At the end of a manipulator's forearm the tool turns about an upright axis. The housing holds the bearings of that wrist.

Heights are from the mid-plane of a brake disc that turns just below; its top is at 3 mm.
- Above, a flange of 114 mm diameter meets the housing at 95 mm. On a 100 mm circle it has six holes for M6 screws at ±24°, ±72° and ±120°, and 6 mm dowels at 48° and −150°.
- Two taper roller bearings, 30 × 55 × 17, are set against each other by a spacer and a nut on the spindle. Their outer rings need shoulders at 34 and 62 mm.
- A 40 × 55 × 8 seal sits at 7 to 15 mm.
- A brake carrier's edge passes 38 mm from the axis.
- Load: 0.85 kN hanging, with 350 N m of bending from hand and part.

After service the flanges must part without hammering. Sixty a year.

Only 38 mm is free beside the axis, so the body is 68 in diameter, 4 mm clear of the brake carrier. Round the 55 mm bearings that leaves a 6.5 mm wall. It is enough: 350 N m over 17.7 cm³ is 20 MPa.

The housing is turned from S355 hollow bar. Between the bearings the bore narrows to 48, which forms both shoulders, 28 mm apart. Both seats are ground in one holding, so they share an axis. At 54.96 they grip the outer rings, and the bearings are set through the inner rings. The lower seat runs on down to hold the seal, which has the same outside diameter.

The foot ends at 6 mm, 3 above the disc. The top flange is 114 × 10, with six M6 threads and two dowel holes. The dowels are not opposite each other, so it fits one way only. A seventh thread, at 0°, faces plain metal: a screw in it pushes the flanges apart.

CAD program (OpenSCAD, mm):

```openscad
// Wrist housing.

$fn = 192;

LEAD = 1;  // lead-in chamfer
SMALL_DOWEL_D = 6;
SCREW_HOLE_D = 6;
SIDES = [-1, 1];

// Taper bearings, ISO 355
BEARING_OD = 55;
BEARING_T = 17;

SEAT = 17;
GAP = 28;
WAIST = 48;
GRIP = 0.04;

WRIST_D = 68;
WRIST_FOOT = 6;
WRIST_TOP = 95;
WRIST_FLANGE_D = 114;
WRIST_FLANGE_T = 10;

WRIST_CIRCLE = 100;
WRIST_SCREWS = [for (a = [24, 72, 120], s = SIDES) s * a];
WRIST_DOWELS = [48, -150];
WRIST_JACK = [0];  // a screw that parts the two flanges

// Heights of the housing's two cup shoulders
low = SEAT + BEARING_T;
high = low + GAP;
cup_seat = BEARING_OD - GRIP;

eps = 0.01;

// Holes through the flange, at angles on the pitch circle
module drill(angles, d) {
    for (a = angles)
        rotate([0, 0, a])
            translate([WRIST_CIRCLE / 2, 0, WRIST_TOP - WRIST_FLANGE_T - eps])
                cylinder(d = d, h = WRIST_FLANGE_T + 2 * eps);
}

// Half section of the housing: the outside from its foot up, then the bore from its top down
module section() {
    body = WRIST_D / 2;
    flange = WRIST_FLANGE_D / 2;
    under = WRIST_TOP - WRIST_FLANGE_T;
    seat = cup_seat / 2;

    polygon([
        [body - LEAD, WRIST_FOOT],
        [body, WRIST_FOOT + LEAD],
        [body, under],
        [flange - LEAD, under],
        [flange, under + LEAD],
        [flange, WRIST_TOP - LEAD],
        [flange - LEAD, WRIST_TOP],
        [seat + LEAD, WRIST_TOP],
        [seat, WRIST_TOP - LEAD],
        [seat, high],
        [WAIST / 2, high],
        [WAIST / 2, low],
        [seat, low],
        [seat, WRIST_FOOT + LEAD],
        [seat + LEAD, WRIST_FOOT]
    ]);
}

module housing() {
    difference() {
        rotate_extrude() section();
        drill(concat(WRIST_SCREWS, WRIST_JACK), SCREW_HOLE_D);
        drill(WRIST_DOWELS, SMALL_DOWEL_D);
    }
}

housing();
```
